- The toothed front ring of a cup with which a robot turns valve handwheels.
- It fits on the cup's front face, taken as z = 0: 200 mm outside, 186 mm bore, ten M3 threads evenly on a 192 mm circle, 7.5 mm deep.
- Handwheels have five spokes up to 30 mm wide, and 250 mm clear inside the rim. A hub of up to 120 mm must pass into the cup.
- The operator may be 10 mm off centre.
- Torque: up to 40 N m either way, perhaps on one spoke only. Push: 50 N.
- It meets painted iron, dust and drips, and is in full view.
- It wears, so it must come off by itself.
- Yearly need: 3.

A ring with a thin wall is quickest turned from thick tube, with the notches milled afterwards. Aluminium 6061-T6 keeps the arm's far end light and polishes well.

The ring is 206 mm across, which leaves 22 mm to the wheel's rim all round. Five notches, 56 mm wide, give a 30 mm spoke 13 mm on each side, more than the 10 mm error. They are 32 mm deep, and the teeth's tips have 4 mm radii so that they slide off a spoke.

If one tooth takes all the torque, it sees 40 / 0.1 = 400 N. At the root of a tooth 70 mm wide, 32 high and 3.5 thick that is about 4.5 MPa in the plane of the wall. The wall is curved, so the spoke's force meets it at 16° and also bends the tooth's edge outward, with 400 × sin 16° = 110 N. Borne by a strip as wide as it is high, that adds 6 × 110 / 3.5² = 54 MPa. Together this is under a quarter of the yield strength of 6061-T6.

A 4 mm flange inside takes the ten M3 screws, two under each tooth. Its bore of 182 mm passes the hub, and a 2 mm spigot centres the ring in the cup.

CAD program (OpenSCAD, mm):

```openscad
// Tool crown. Its notches take the spokes of a valve's handwheel. The cup's front face lies at z = 219 here.

$fn = 96;

CROWN_D = 206;
TOOL_CROWN = 219;
TOOL_RIM = 259;
TEETH = 5;
NOTCH_W = 56;
NOTCH_L = 32;
NOTCH_TURN = -7;
TOOTH_R = 4;
TOOL_RIM_BORE = 186;
CROWN_WALL = 3.5;
CROWN_FLANGE = 4;
CROWN_PCD = 192;
CLEAR_3 = 3.4;
LEAD_IN = 0.4;  // chamfer on edges that enter or guide
PILOT = 2;
eps = 0.01;

bore = TOOL_RIM_BORE - 4;
pilot = TOOL_RIM_BORE - 0.08;
wall = CROWN_D - 2 * CROWN_WALL;
flange = TOOL_CROWN + CROWN_FLANGE;

function unit(v) = v / norm(v);

// The section of a turned piece from (diameter, z) points, anticlockwise. Outside corners get a lead-in.
module turned(outline) {
    points = [for (p = outline) [p[0] / 2, p[1]]];
    n = len(points);
    polygon([
        for (k = [0 : n - 1])
            let (
                p = points[k],
                u = p - points[(k + n - 1) % n],
                v = points[(k + 1) % n] - p,
                sharp = cross(unit(u), unit(v)) > 0.9 && min(norm(u), norm(v)) > 2 * LEAD_IN
            )
            each (sharp ? [p - LEAD_IN * unit(u), p + LEAD_IN * unit(v)] : [p])
    ]);
}

module circle_of(pcd, count, turn = 0, z = 0) {
    for (k = [0 : count - 1])
        rotate([0, 0, turn + 360 * k / count])
            translate([pcd / 2, 0, z])
                children();
}

module notch() {
    x = NOTCH_W / 2 + TOOTH_R;
    steps = $fn / 4;
    right = [for (k = [0 : steps])
        let (a = 180 - 90 * k / steps)
        [x + TOOTH_R * cos(a), -TOOTH_R + TOOTH_R * sin(a)]];
    left = [for (k = [steps : -1 : 0]) [-right[k][0], right[k][1]]];

    rotate([90, 0, 90])
        linear_extrude(height = NOTCH_W / 2, center = true)
            polygon(concat(
                [[-NOTCH_W / 2, -NOTCH_L], [NOTCH_W / 2, -NOTCH_L]],
                right,
                [[x, NOTCH_L], [-x, NOTCH_L]],
                left
            ));
}

module crown_screws(z) {
    circle_of(CROWN_PCD, 2 * TEETH, NOTCH_TURN - 90 + 90 / TEETH, z)
        children();
}

difference() {
    rotate_extrude($fn = 360)
        turned([
            [bore, TOOL_CROWN - PILOT],
            [pilot, TOOL_CROWN - PILOT],
            [pilot, TOOL_CROWN],
            [CROWN_D, TOOL_CROWN],
            [CROWN_D, TOOL_RIM],
            [wall, TOOL_RIM],
            [wall, flange],
            [bore, flange]
        ]);

    circle_of(CROWN_D, TEETH, NOTCH_TURN - 90, TOOL_RIM)
        notch();

    crown_screws(TOOL_CROWN - eps)
        cylinder(d = CLEAR_3, h = CROWN_FLANGE + 2 * eps);
}
```
